- Purpose: hold the gauge by which a robot's second axis is set to zero. The gauge's sprung pin feels for a notch in the moving arm.
- Datum: the axis, and a flat seat on the fixed column, square to it.
- Seat: 48 mm wide, from the edge of the reducer's bore at radius 164.5 mm out to the column's edge at 176 mm. The reducer in that bore has a radius of 162.5 mm and stands 5 mm above the seat. Two M5 threads at radius 170 mm, 16 mm to either side of the centreline.
- Notch: radius 191 mm on the centreline, 20 mm above the seat.
- Gauge: M12 thread on a 10 mm shank, head 15.5 mm across and 14 mm long. The head points away from the arm and is tightened to 10 Nm; the pin reaches 18 mm past the head's seat.
- Weld dust.
- 400 a year.

The notch lies 15 mm outside the column's edge, so the gauge needs a small overhanging bracket. A flat plate does it: 9.53 mm S235, laser-cut, drilled, tapped M12 and zinc plated.

It lies on the seat and carries the gauge at radius 191 mm. The head hangs beside the column with over 6 mm to spare. The thickness takes nearly the whole 10 mm shank, and the pin still stands out past the plate towards the notch.

The outline is the shortest one round three circles: 11 mm radius at the gauge, which leaves 5 mm of metal round the thread, and 6.5 mm at the two screws. That puts the plate's inner edge at 163.5 mm, 1 mm clear of the reducer, so it must not grow inward.

The screw holes are 5.5 mm and have play. If the plate is ever taken off, the axis must be set to zero afresh.

CAD program (CadQuery, mm):

```python
"""Gauge plate. Carries the gauge of A2."""

import math
import cadquery as cq

CLEAR = {3: 3.4, 4: 4.5, 5: 5.5, 6: 6.6, 8: 9, 10: 11, 12: 13.5, 16: 17.5, 20: 22}


def polar(r, degrees):
    return r * math.cos(math.radians(degrees)), r * math.sin(math.radians(degrees))


GAUGE_THREAD = 12
GAUGE_SHEET = 9.53  # the plates that carry the gauges of A2 and A3
A2_GAUGE_R = 191
A2_GAUGE_TAPS = [(170, -16), (170, 16)]

NOSE_R, EAR_R = 11, 6.5
ear_x, ear_y = A2_GAUGE_TAPS[1]

# the angle at which the slanting sides touch the nose and the ears
dx = ear_x - A2_GAUGE_R
turn = math.degrees(math.atan2(ear_y, dx) - math.acos((NOSE_R - EAR_R) / math.hypot(dx, ear_y)))
nose_x, nose_y = polar(NOSE_R, turn)
start_x, start_y = polar(EAR_R, turn)
mid_x, mid_y = polar(EAR_R, (turn + 180) / 2)

plate = (
    cq.Workplane("XY")
    .moveTo(A2_GAUGE_R + nose_x, -nose_y)
    .threePointArc((A2_GAUGE_R + NOSE_R, 0), (A2_GAUGE_R + nose_x, nose_y))
    .lineTo(ear_x + start_x, ear_y + start_y)
    .threePointArc((ear_x + mid_x, ear_y + mid_y), (ear_x - EAR_R, ear_y))
    .lineTo(ear_x - EAR_R, -ear_y)
    .threePointArc((ear_x + mid_x, -ear_y - mid_y), (ear_x + start_x, -ear_y - start_y))
    .close()
    .extrude(GAUGE_SHEET)
)
clearance = cq.Workplane("XY").pushPoints(A2_GAUGE_TAPS).circle(CLEAR[5] / 2).extrude(GAUGE_SHEET)
thread = cq.Workplane("XY").center(A2_GAUGE_R, 0).circle(GAUGE_THREAD / 2).extrude(GAUGE_SHEET)

result = plate.cut(clearance).cut(thread)
```
